Intermediate slide of an optic mount; moves ±2.8 mm along x, carrying the vertical stage. Datum: beam at x=y=0, h forward.

- Below: guide blocks 11.3x8 mm, faces at h 2.3, centred (14.5,−19.5) and (−14.5,19.5), M1.6 threads 3.5 apart along x.
- On it: rails 3 wide, 20 long, undersides h 3.5, M1.6 threads at (17.5,5.5), (17.5,15.5) and opposite.
- Carriage faces at y ±16.2 must stop after 2.8 mm. Above h 4.5 its corner at x 12.5–21.5 reaches y 20.2 with its guide block, and opposite; these run past the stops. Its Ø30 tube and a lug (x 7.5–13.5, y 8.3–17 with its pad) pass through.
- Drive: 11 N on a hard pad Ø6x0.8, stem Ø2.95x2, seat x 16.2, y 10.5, h 0.
- Ø1.9 springs push +x at y ±13, h 1.2, ending at x −13. Another, 6.3 N, starts here and lifts the carriage at x 19.6, h 8.4.
- A Ø3.4 screw tip enters from +y at x 10.5, h 0.

Room: x,y ±24.5, h −5 to 11, less the blocks' fixed rails (x 3 to 23, y −21 to −18) and their ledges (x over 8.2, y below −17, up to h −1.1), and opposite. An M4 post stud may reach 0.5 mm into the room at h 0, from −x at y 6 or from −y at x 6. Indoors. 150 yearly.

Everything depends on four guide seats staying true to each other. I mill the slide from C360 brass and leave it uncoated, so the seats need no masking. Both block seats are cut from the back, both rail seats from the front.

It is a closed ring, 43.4 x 48 x 15 mm. The width is the 49 mm room less 2.8 mm each side. An oval, Ø30.6 and lengthened by 5.6 mm, lets the tube travel. Two 5 mm bridges stand at y ±19 and end the carriage's stroke.

The rails lie against 0.6 mm shoulders. One block seat has a close shoulder; the other is 0.2 mm wider, so that the second block is not forced out of line.

The side springs sit in Ø2.1 wells, 8.7 mm deep. The lifting spring goes in through an M2.5 hole in the lower bridge, and a screw plug loads it afterwards. A slot 4.2 mm wide clears the screw tip.

The model, in build123d:

```python
"""Cross slide. A closed ring that sits on the X blocks and carries the Z rails; its two bridges end the carriage's stroke.

The model's z is h. The Z rails are named after the mount's vertical axis and run along y here.
"""

from build123d import *

STROKE = 2.8
PUSH_OFFSET = 10.5  # of each push line from the beam
M16 = 1.6
M2 = 2
M25 = 2.5
CLEAR = {M16: 1.8, M2: 2.2, M25: 2.9}
COUNTERBORE = {M16: 3.3, M2: 4.1, M25: 5}  # ISO 4762 heads
EDGE, POCKET_R = 0.3, 1.6
POST_OFFSET = 6  # of the M4 post stud from the beam
POST_RELIEF_D, POST_RELIEF_DEPTH = 5, 2.5  # clears the end of the stud that enters from -x
ROOM, ROOM_R = 24.5, 2.6  # half width of the room for the slides
RAIL_WIDTH = 3
RAIL_L = 20
RAIL_PITCH = 10
RAIL_END = 2.5
BLOCK_WIDTH = 8
BLOCK_PITCH = 3.5
GUIDE_T = 4
RAIL_HOLES = [RAIL_L / 2 - RAIL_END - k * RAIL_PITCH for k in range(2)]
RAIL_AT, BLOCK_AT = 13, 14.5  # along the travel, from the beam
X_GUIDE_AT, X_RAIL_H, Z_GUIDE_AT, Z_RAIL_H = 19.5, -1.7, 17.5, 3.5
RAIL_SHOULDER = 0.6
BLOCK_FLOATS = (0, 0.2)  # the first block of a pair bears on a shoulder; the second lines itself up before it is tightened
GUIDE_SCREW_L = 2.5
Z_RAIL_SCREW_L = 8
Z_RAIL_BITE = 1.8
BLOCK_BITE = 1  # the screws end inside the block's thread, clear of the rail, and take 0.1 N m
Z_RAIL_SCREW_H = Z_RAIL_H + Z_RAIL_BITE - Z_RAIL_SCREW_L
X_BLOCK_SCREW_H, Z_BLOCK_SCREW_H = [h + GUIDE_T - BLOCK_BITE + GUIDE_SCREW_L for h in (X_RAIL_H, Z_RAIL_H)]
SLIDE_X, SLIDE_Y, SLIDE_R, SLIDE_OVAL_D = ROOM - STROKE, 24, 2.2, 30.6
SLIDE_BACK_H, SLIDE_BED_H, SLIDE_FRONT_H = -4.5, Z_RAIL_H + RAIL_SHOULDER, 10.5
BRIDGE_X, GUSSET, TIP_SLOT_WIDTH, TIP_SLOT_DEPTH = 9, 6.5, 4.2, 10
CARRIAGE_Y = 16.2
CARRIAGE_WAIST = 15
CARRIAGE_BACK_H = 4.5
SLIDE_GAP = CARRIAGE_Y + STROKE
RUN_OUT = 28
LUG_W = 6
LUG_LOW_Y = 8.3
PAD_D = 6
PAD_T = 0.8
PAD_HOLE_D = 3
PAD_WELL_D = 6.4
SPRING_WAY_D = 2.05
SPRING_WELL_D = 2.1
SPRING_TAP_L = 5
SPRING_AT, SPRING_H, SPRING_FLOOR = 13, 1.2, 13
LIFT_AT = 19.6
LIFT_H = 8.4


def rectangle(x0, y0, x1, y1, r):
    return [(x0, y0, r), (x1, y0, r), (x1, y1, r), (x0, y1, r)]


def opposite(points):
    """The same points or corners, turned half round the beam."""
    return [(-x, -y, *rest) for x, y, *rest in points]


def twofold(half):
    return half + opposite(half)


def both_guides(pocket):
    """The pocket of a pair's first block, and that of its second in the opposite corner."""
    return [pocket(BLOCK_FLOATS[0]), opposite(pocket(BLOCK_FLOATS[1]))]


Z_RAIL_SEAT = rectangle(CARRIAGE_WAIST, 0, Z_GUIDE_AT + RAIL_WIDTH / 2, RUN_OUT, POCKET_R)
X_BLOCK_SEATS = both_guides(lambda play: rectangle(RAIL_AT - RAIL_L / 2 - STROKE - 1, -RUN_OUT,
                                                   RUN_OUT, BLOCK_WIDTH / 2 + play - X_GUIDE_AT, ROOM_R))
Z_RAIL_SCREWS = twofold([(Z_GUIDE_AT, RAIL_AT - hole) for hole in RAIL_HOLES])
X_BLOCKS = twofold([(BLOCK_AT, -X_GUIDE_AT)])
SLIDE_OUTLINE = rectangle(-SLIDE_X, -SLIDE_Y, SLIDE_X, SLIDE_Y, SLIDE_R)
BED_OUTLINE = twofold([(BRIDGE_X, -SLIDE_GAP, 3.1), (BRIDGE_X + GUSSET, GUSSET - SLIDE_GAP, 1), (RUN_OUT, GUSSET - SLIDE_GAP, 3.1),
                       (RUN_OUT, RUN_OUT, 3.1), (BRIDGE_X, RUN_OUT, 3.1), (BRIDGE_X, SLIDE_GAP, 1)])
LUG_WAY = rectangle(PUSH_OFFSET - LUG_W / 2 - 0.5, LUG_LOW_Y - STROKE, PUSH_OFFSET + LUG_W / 2 + 0.5, SLIDE_GAP + 2 * PAD_T, POCKET_R)


def outline(corners, plane=Plane.XY):
    """The sketch of an outline."""
    with BuildSketch() as sketch:
        Polygon(*[corner[:2] for corner in corners], align=None)
        for x, y, r in corners:
            if r:
                fillet(sketch.vertices().sort_by_distance((x, y, 0))[0], r)
    return plane * sketch.sketch


def facing(way, *points):
    """Places for holes in a face that looks that way."""
    return Locations(*[Plane(point, z_dir=way).location for point in points])


def lead_in(d):
    """The chamfer at the mouth of a bore, as a solid to subtract there."""
    return Solid.make_cone(d / 2, d / 2 + EDGE, EDGE, Plane.XY.offset(-EDGE))


def pair(at):
    return -at, at


height = SLIDE_FRONT_H - SLIDE_BACK_H
with BuildPart() as slide:
    extrude(outline(SLIDE_OUTLINE, Plane.XY.offset(SLIDE_BACK_H)), height)
    extrude(outline(BED_OUTLINE, Plane.XY.offset(SLIDE_BED_H)), height, mode=Mode.SUBTRACT)
    with BuildSketch():
        SlotCenterToCenter(2 * STROKE, SLIDE_OVAL_D, rotation=90)
    extrude(amount=height, both=True, mode=Mode.SUBTRACT)
    extrude(outline(LUG_WAY, Plane.XY.offset(CARRIAGE_BACK_H)), -height, mode=Mode.SUBTRACT)
    for seat in X_BLOCK_SEATS:
        extrude(outline(seat, Plane.XY.offset(X_RAIL_H + GUIDE_T)), -height, mode=Mode.SUBTRACT)
    for seat in (Z_RAIL_SEAT, opposite(Z_RAIL_SEAT)):
        extrude(outline(seat, Plane.XY.offset(Z_RAIL_H)), RAIL_SHOULDER, mode=Mode.SUBTRACT)
    with BuildSketch(Plane.XY.offset(X_BLOCK_SCREW_H)):
        with Locations(*X_BLOCKS):
            SlotCenterToCenter(BLOCK_PITCH, COUNTERBORE[M16])
    extrude(amount=height, mode=Mode.SUBTRACT)
    with Locations(*X_BLOCKS), GridLocations(BLOCK_PITCH, 0, 2, 1):
        Hole(CLEAR[M16] / 2)
    with facing((0, 0, -1), *[(x, y, SLIDE_BACK_H) for x, y in Z_RAIL_SCREWS]):
        CounterBoreHole(CLEAR[M16] / 2, COUNTERBORE[M16] / 2, Z_RAIL_SCREW_H - SLIDE_BACK_H)
    with BuildSketch(Plane.XZ.offset(-SLIDE_Y)):
        with Locations((PUSH_OFFSET, 0)):
            SlotCenterToCenter(2 * STROKE, TIP_SLOT_WIDTH)
    extrude(amount=TIP_SLOT_DEPTH, mode=Mode.SUBTRACT)
    with BuildSketch(Plane.YZ.offset(CARRIAGE_Y)):
        SlotCenterPoint((PUSH_OFFSET, PAD_WELL_D / 2), (PUSH_OFFSET, 0), PAD_WELL_D)
    extrude(amount=SLIDE_X, mode=Mode.SUBTRACT)
    with facing((1, 0, 0), (CARRIAGE_Y, PUSH_OFFSET, 0)):
        Hole(PAD_HOLE_D / 2, PAD_D)
        add(lead_in(PAD_HOLE_D), mode=Mode.SUBTRACT)
    with facing((-1, 0, 0), *[(-SLIDE_X, y, SPRING_H) for y in pair(SPRING_AT)]):
        Hole(SPRING_WELL_D / 2, SLIDE_X - SPRING_FLOOR)
        add(lead_in(SPRING_WELL_D), mode=Mode.SUBTRACT)
    with facing((-1, 0, 0), (-SLIDE_X, POST_OFFSET, 0)):
        Hole(POST_RELIEF_D / 2, POST_RELIEF_DEPTH)
    with facing((0, -1, 0), (LIFT_AT, -SLIDE_Y, LIFT_H)):
        CounterBoreHole(SPRING_WAY_D / 2, M25 / 2, SPRING_TAP_L, SLIDE_Y)

result = slide.part
```
